- Trims the cable port in a robot's top deck and keeps leads off the port's metal edge.
- Datum: middle of the port's front edge, on the deck's top face; x rearward, in mm.
- Port: 54 wide, corners of radius 3, open at the deck's rear edge at x = 23.6. The deck is 3 mm aluminium.
- A second deck panel hinges up behind it, about an axis at x = 24.5, 1.5 above the deck. Hinge knuckles begin 33 to each side of the middle.
- Two 4.5 mm leads and a flat cable 9 wide rise through the port and may be pulled sideways by hand. They come from clamps under the deck, ahead of the port. A plastic strip, 46 long and 0.5 thick, covers the port's front edge up to the bezel.
- Indoors, dry. 400 a year, with no money for a mould.

A lead that is pulled sideways should bend over plastic, not over cut aluminium. The bezel is therefore a flat U that lies on the deck, with its inner edges 1 mm inside the port's edges on all three sides. That leaves an opening 52 mm wide. Below the bezel, a pull draws the leads from their clamps against the port's front edge; there the strip keeps them off the metal.

I laser-cut it from 3 mm black ABS sheet, which needs no mould, and glue it down. The legs are 6 mm wide and the front 7 mm, of which 5 and 6 mm lie on the deck as glue area.

The U is open to the rear like the port. Its legs end 2.5 mm short of the hinge axis, which keeps them out of the way of the rising panel. At 64 mm overall width it also ends 1 mm short of the hinge knuckles on each side.

The bezel does not guard the port's rear side. There the second panel's bare front edge stands at x = 25.4, and a lead that is pulled rearward bends over cut aluminium. I therefore ask the panel's designer for a plastic strip on that edge: an angle 0.5 mm thick and 60 mm long, with a 3 mm wall down the edge and a 2 mm lip on the panel's top face, where the lead bends. It reaches 3 mm past the port on each side and ends 3 mm short of the hinge knuckles. It takes 0.5 of the 1.8 mm between deck and panel, and stands 2.9 mm behind the bezel's legs. The bezel must not go into use without this strip.

The part in OpenSCAD (millimetres):

```openscad
// Cable bezel. The origin lies on the deck's top face, 1 behind the middle of the port's front edge.

$fn = 96;

DECK_HINGE_X = 23.5;
DECK_PORT_X = -1;
DECK_PORT_HALF = 27;
BEZEL_T = 3;
eps = 0.01;

module rect(x0, x1, y0, y1, r) {
    translate([x0 + r, y0 + r])
        offset(r = r)
            square([x1 - x0 - 2 * r, y1 - y0 - 2 * r]);
}

module bezel() {
    difference() {
        linear_extrude(BEZEL_T)
            rect(DECK_PORT_X - 6, DECK_HINGE_X - 2.5, -DECK_PORT_HALF - 5, DECK_PORT_HALF + 5, 1);
        translate([0, 0, -eps])
            linear_extrude(BEZEL_T + 2 * eps)
                rect(DECK_PORT_X + 1, 40, 1 - DECK_PORT_HALF, DECK_PORT_HALF - 1, 3);
    }
}

bezel();
```
